- Shields a circuit board and a battery cell from drips (IP22) inside a hollow prosthetic shank.
- Datum: the knee axis; x back, y to the inner side, z up.
- The frame's inner wall lies about 28 to 40 mm ahead and 26 to 28 mm to either side. The cover is bonded to it and goes in through the open back, which is only 38 mm wide below z −90.
- Board: 88 × 24 mm on the front wall, centred at z −74. Its lower end reaches x −18.5.
- Cell: on the outer wall, its face at y −17.9, from x −6 to 19 and z −72 to −134.
- A damper 31 mm wide moves beside it. Its front comes to x −15.5.
- The knee head, 44 mm wide, swings above it and reaches 37 mm from the axis.
- Leads leave at the foot, at y 14 to 23 and −18 to −13, and one at the top near x −13, y −26.
- A beeper on the board must be heard.
- 1,500 wanted each year.

Board and cell lie on two walls that meet at a corner, with a moving damper 2 to 3 mm away. One thin L-shaped wall covers both: 1.2 mm of PC-ABS with its outer faces at x −16.1 and y −16.1. That leaves 0.6 mm to the damper and 0.6 mm to the cell.

The frame's wall serves as the other half of the box, so the cover's edges follow that wall and are bonded to it. The roof slopes down toward the back, so drips run off. At full flexion the knee head passes 3 mm from it.

The cover's foot is 48 mm wide, too wide for the frame's open back. With its rear end turned 38° toward the inner side it takes 34 mm, and goes in.

The mould opens at 26° to the x axis, between the two legs of the L, and both legs release. The foot slopes by about 1° for the same reason. The three lead slots and the sound holes point that way too, so no side cores are needed. The slots are open toward the frame: the leads are laid in first, and sealant fills the rest.

Six holes of 1.2 mm let the beeper out and are too fine for drips.

CAD program (build123d, mm):

```python
"""Board cover."""

import functools
import math
from bisect import bisect
from itertools import accumulate
from build123d import *

FRAME_ROOM = [(-205, 17.6, -25.4, 10, (2, 2), -7.5), (-182, 21.4, -27.1, 19, (2.2, 2), -5), (-160, 25, -29.1, 30.5, (2.4, 2.1), -2), (-143, 26.2, -29.2, 39.4, (2.5, 2.1), 1),
              (-118, 25.8, -27.8, 43.6, (2.6, 2.05), 5), (-95, 25.8, -28.3, 44.2, (2.6, 2.05), 5), (-70, 26.8, -31.2, 44, (2.4, 2.05), 3), (-50, 27.5, -35.2, 30, (2, 2.1), -2),
              (-32, 28, -39.2, 24, (2, 2.15), -6), (-10, 28.8, -41.7, 32, (2, 2.25), -6), (5, 28.8, -41.7, 44, (2.6, 2.3), -6), (22, 28.2, -38.8, 42, (2.6, 2.3), -5)]  # the wall swells toward its rear edge under the axle
BLOCK_HALF = 15.5
BOARD_T = 1.6
BOARD_X = -26.6
BOARD_Z = -74
BOARD_LEAN = 8.5
HOOD_T, HOOD_FACE, HOOD_CORNER, HOOD_BACK, HOOD_PULL = 1.2, BLOCK_HALF + 0.6, 8, 21.5, 26  # one cover shuts board, plugs and cell in against the frame's wall, and passes just outside the damper
HOOD_TOP, HOOD_FOOT = [(-50, -22), (-22, -29.5, 6), (-9, -42, 10), (HOOD_BACK, -70.5, 4)], -137  # its roof sheds drips to the back
HOOD_NOTCHES, HOOD_NOTCH_L = [(-17.8, 14.2, 23, HOOD_FOOT), (-17.8, -17.6, -13, HOOD_FOOT), (-13, -28, -24, -37)], 14  # x, from y to y, z
BEEPER, SOUND_HOLE_D, SOUND_HOLE_PITCH = (27, -6.2), 1.2, 2.4  # its place on the board; the cover's holes for it are too fine for drips


def sind(a):
    return math.sin(math.radians(a))


def cosd(a):
    return math.cos(math.radians(a))


def tand(a):
    return math.tan(math.radians(a))


UPRIGHT = Plane((0, 0, 0), x_dir=(0, 0, 1), z_dir=(1, 0, 0))


def strokes(points, closed=True):
    """Lines and arcs through points: (u, v), (u, v, corner radius), or (u, v, 0, R) if it is reached by an arc (R > 0 turns left). Each stroke is (from, to, R), with R = 0 for a line."""
    count, ends = len(points), []
    for k, p in enumerate(points):
        here = Vector(p[0], p[1])
        if len(p) == 3 and p[2] and (closed or 0 < k < count - 1):
            a, b = (here - Vector(*points[k - 1][:2])).normalized(), (Vector(*points[(k + 1) % count][:2]) - here).normalized()
            turn = math.atan2(a.cross(b).Z, a.dot(b))
            back = p[2] * math.tan(abs(turn) / 2)
            ends += [(here - a * back, 0), (here + b * back, math.copysign(p[2], turn))]
        else:
            ends.append((here, p[3] if len(p) == 4 else 0))
    pairs = zip(ends, ends[1:] + ends[:closed])
    return [((a.X, a.Y), (b.X, b.Y), r) for (a, _), (b, r) in pairs if (b - a).length > 1e-6]


def outline(points, plane=Plane.XY):
    with BuildSketch(plane) as sketch:
        with BuildLine():
            for a, b, r in strokes(points):
                RadiusArc(a, b, -r) if r else Line(a, b)
        make_face()
    return sketch.sketch


def section(x, y0, y1, z0, z1, n, mid, slope, side):
    """The outline across X at x: y0 to y1 wide at height mid, z0 to z1 high. n: 2 an ellipse, 6 nearly square, as (above, below). Both halves lean in from mid by slope."""
    y, half, edges = (y0 + y1) / 2, (y1 - y0) / 2, []
    for high, power in zip((z1 - mid, z0 - mid), n):
        lean = min(slope * abs(high), 0.6 * half)
        turns = [k * math.pi / 400 for k in range(401)]
        rise = [abs(math.sin(t)) ** (2 / power) if 0 < k < 400 else 0 for k, t in enumerate(turns)]
        fine = [Vector(x, y + (half - lean * r) * math.copysign(abs(math.cos(t)) ** (2 / power), math.cos(t)), mid + high * r) for t, r in zip(turns, rise)]
        run = [0, *accumulate((b - a).length for a, b in zip(fine, fine[1:]))]
        spots = [(bisect(run, s := run[-1] * k / 12) - 1, s) for k in range(1, 12)]
        points = [fine[0], *(fine[i] + (fine[i + 1] - fine[i]) * ((s - run[i]) / (run[i + 1] - run[i])) for i, s in spots), fine[-1]]
        ways = [Vector(0, -lean, way * high).normalized() * (run[-1] / 12) for way in (1, -1)]
        edges.append(Edge.make_spline(points, ways, parameters=list(range(13)), scale=False))
    return Wire([edges[0], Edge.make_line((x, y0, mid), (x, y1, mid))] if side else edges)


def eased(rows, count, reach=5):
    """count rows at even steps, on curves that pass through the given ones and never overshoot them."""
    steps = [math.hypot(b[0] - a[0], max(abs(v - u) for u, v in zip(a[1:reach], b[1:reach]))) for a, b in zip(rows, rows[1:])]
    rates = [[(v - u) / h for u, v in zip(a, b)] for a, b, h in zip(rows, rows[1:], steps)]
    slopes = [rates[0], *([2 * p * q / (p + q) if p * q > 0 else 0 for p, q in zip(a, b)] for a, b in zip(rates, rates[1:])), rates[-1]]
    out = []
    for i in range(count):
        s, k = i * sum(steps) / (count - 1), 0
        while k < len(steps) - 1 and s > steps[k]:
            s, k = s - steps[k], k + 1
        t, h = s / steps[k], steps[k]
        out.append([(1 + 2 * t) * (1 - t) ** 2 * a + t * (1 - t) ** 2 * h * p + t * t * (3 - 2 * t) * b + t * t * (t - 1) * h * q for a, b, p, q in zip(rows[k], rows[k + 1], slopes[k], slopes[k + 1])])
    return out


def laid(rows, count):
    return [(*r[:5], (r[5], r[6]), r[7]) for r in eased([(*r[:5], *r[5], r[6]) for r in rows], count)]


def body(rows, count=24, side=0, draft=0, at=Plane.XY):
    """A smooth solid along X through rows (x, y0, y1, z0, z1, n, mid); with side, only what lies above mid."""
    return Solid.make_loft([at * section(*r, tand(draft), side) for r in laid(rows, count)])


def upright(rows):
    return [(z, -half, half, front, back, n, mid) for z, half, front, back, n, mid in rows]


@functools.cache
def frame_inside():
    return body(upright(FRAME_ROOM), 22, at=UPRIGHT)


BOARD_AT = Pos(BOARD_X, 0, BOARD_Z) * Rot(0, -BOARD_LEAN, 0) * UPRIGHT.location * Rot(0, 0, 180)  # its plugs are at the top, in a finger's reach


def hood_body(wall=0.0):
    """The board's cover as a solid that reaches out through the frame's front and outer wall; with wall, its inside."""
    face = -HOOD_FACE - wall
    plan = [(-60, 45), (-60, -45), (30, -45), (30, face), (face, face, HOOD_CORNER + wall), (face, 45)]
    with BuildPart() as part:
        with BuildSketch(Plane.XZ):
            add(outline([*HOOD_TOP, (HOOD_BACK, HOOD_FOOT + 0.5, 2), (-50, HOOD_FOOT - 1)]))
            if wall:
                offset(amount=-wall)
        extrude(amount=45, both=True)
        extrude(outline(plan), amount=150, dir=(0, 0, -1), mode=Mode.INTERSECT)
    return part.part


def hood_wall():
    with BuildPart() as part:
        add(hood_body())
        add(hood_body(HOOD_T), mode=Mode.SUBTRACT)
        add(frame_inside(), mode=Mode.INTERSECT)
    return part.part


def hood_notch(x, y0, y1, z):
    """A slot for leads, open toward the frame's wall."""
    dx, dy, draft = HOOD_NOTCH_L * cosd(HOOD_PULL), HOOD_NOTCH_L * sind(HOOD_PULL), HOOD_NOTCH_L * tand(2)
    return extrude(outline([(x, y0), (x, y1), (x - dx, y1 - dy + draft), (x - dx, y0 - dy - draft)], Plane.XY.offset(z)), amount=6, both=True, mode=Mode.PRIVATE)


beeper = (BOARD_AT * Pos(*BEEPER, BOARD_T)).position
grille = Plane((-HOOD_FACE - HOOD_T / 2, beeper.Y + 1, beeper.Z), x_dir=(0, 0, 1), z_dir=(cosd(HOOD_PULL), sind(HOOD_PULL), 0))
with BuildPart() as part:
    add(hood_wall())
    add([hood_notch(*sizes) for sizes in HOOD_NOTCHES], mode=Mode.SUBTRACT)
    with BuildSketch(grille):
        with GridLocations(SOUND_HOLE_PITCH, SOUND_HOLE_PITCH, 3, 2):
            Circle(SOUND_HOLE_D / 2)
    extrude(amount=3, both=True, mode=Mode.SUBTRACT)

result = part.part
```
